The lift cylinder of a pallet truck stands on a 20 mm cross pin, held by a lug on each side of its 35 mm wide eye. Each lug's inner face is 19 mm from the cylinder's centre plane. The pin lies 28 mm above a steel floor plate, midway between two steel cross ribs that stand 56 mm apart and 56 mm high.

The cylinder has a 50 mm bore and its relief valve opens at 12 MPa. It rocks by a few degrees on each lift, and the pin must stay still in the lugs while the eye turns on it. The rib on the fork side has a 13 mm tool hole level with the pin, 26.5 mm from the centre plane. Design the lug; we need 400 a year.

At 12 MPa the cylinder presses with 23.6 kN, so each lug takes 11.8 kN straight down. I fill the space between the ribs with a 56 x 56 mm block of 15 mm S355 plate, laser-cut and welded to the floor and both ribs. The pin's pressure in the eye is then 11,800 / (20 x 15) = 39 MPa.

The two eyes must share one axis, and welding would pull finished holes out of line. They are drilled and reamed to 20 mm together, after the lugs stand in the frame.

To stop the pin turning, an M8 thread runs from the fork-side edge into the eye at mid-thickness. That puts it 26.5 mm from the centre plane, in line with the rib's tool hole, so a set screw can be driven in through it.

The model, in build123d:

```python
"""Foot lug, drawn lying flat: x runs rearward, to the forks, and y up, both from the ground under the forks' heels; z runs through the plate from one face. The floor plate's top is at y = DECK_TOP."""

import math
from functools import cache
from build123d import *

PLATE = 12
CHEEK = 15
REAR_Y = -52
DECK_Z = 250
DECK_TOP = DECK_Z + PLATE
RIB_Y = (REAR_Y, -120)
RIB_TOP = 318
PIN = 20
SET_SCREW = (8, 16)
RAM_FOOT = (-92, 290)


def track(corners, closed=False):
    """Lines through corners (x, y) or (x, y, radius), rounded where a radius is given."""
    spots, edges, ends = [Vector(*p[:2]) for p in corners], [], []
    for k, corner in enumerate(corners):
        here = spots[k]
        if len(corner) < 3 or not corner[2]:
            ends.append((here, None, here))
            continue
        back, on = (spots[k - 1] - here).normalized(), (spots[(k + 1) % len(spots)] - here).normalized()
        half = math.acos(back.dot(on)) / 2
        reach = corner[2] / math.tan(half)
        ends.append((here + back * reach, here + (back + on).normalized() * (corner[2] / math.sin(half) - corner[2]), here + on * reach))
    for k, (start, middle, end) in enumerate(ends):
        if middle is not None:
            edges.append(Edge.make_three_point_arc(start, middle, end))
        following = ends[(k + 1) % len(ends)][0]
        if (closed or k < len(ends) - 1) and (following - end).length > 1e-6:
            edges.append(Edge.make_line(end, following))
    return Wire(edges)


def turning(corners):
    """1 if the corners run anticlockwise, else -1."""
    return math.copysign(1, sum(a[0] * b[1] - a[1] * b[0] for a, b in zip(corners, [*corners[1:], corners[0]])))


def outline(corners):
    return Face(track(corners if turning(corners) > 0 else corners[::-1], closed=True))


def rod(diameter, start, way, length, mode=Mode.ADD):
    """A cylinder in the open part, from start along way."""
    with Locations(Plane(start, z_dir=way)):
        Cylinder(diameter / 2, length, align=(Align.CENTER, Align.CENTER, Align.MIN), mode=mode)


def bore(diameter, start, way, depth):
    rod(diameter, start, way, depth, Mode.SUBTRACT)


def block(x, y, z, radius=0, mode=Mode.ADD):
    """A box in the open part between the given limits, its upright edges rounded."""
    extrude(Pos(0, 0, z[0]) * outline([(x[0], y[0], radius), (x[1], y[0], radius), (x[1], y[1], radius), (x[0], y[1], radius)]), z[1] - z[0], dir=(0, 0, 1), mode=mode)


def set_screw_hole(centre, way):
    """From a lug's eye out to its front or rear edge; the screw keeps the pin from turning in the lug."""
    bore(SET_SCREW[0], (*centre, CHEEK / 2), (way, 0, 0), 30)


@cache
def make_foot_lug():
    # The cylinder's foot is pinned between two
    rear, front = RIB_Y[0] - PLATE, RIB_Y[1]
    with BuildPart() as lug:
        block((front, rear), (DECK_TOP, RIB_TOP), (0, CHEEK))
        bore(PIN, (*RAM_FOOT, 0), (0, 0, 1), CHEEK)
        set_screw_hole(RAM_FOOT, 1)
    return lug.part


result = make_foot_lug()
```
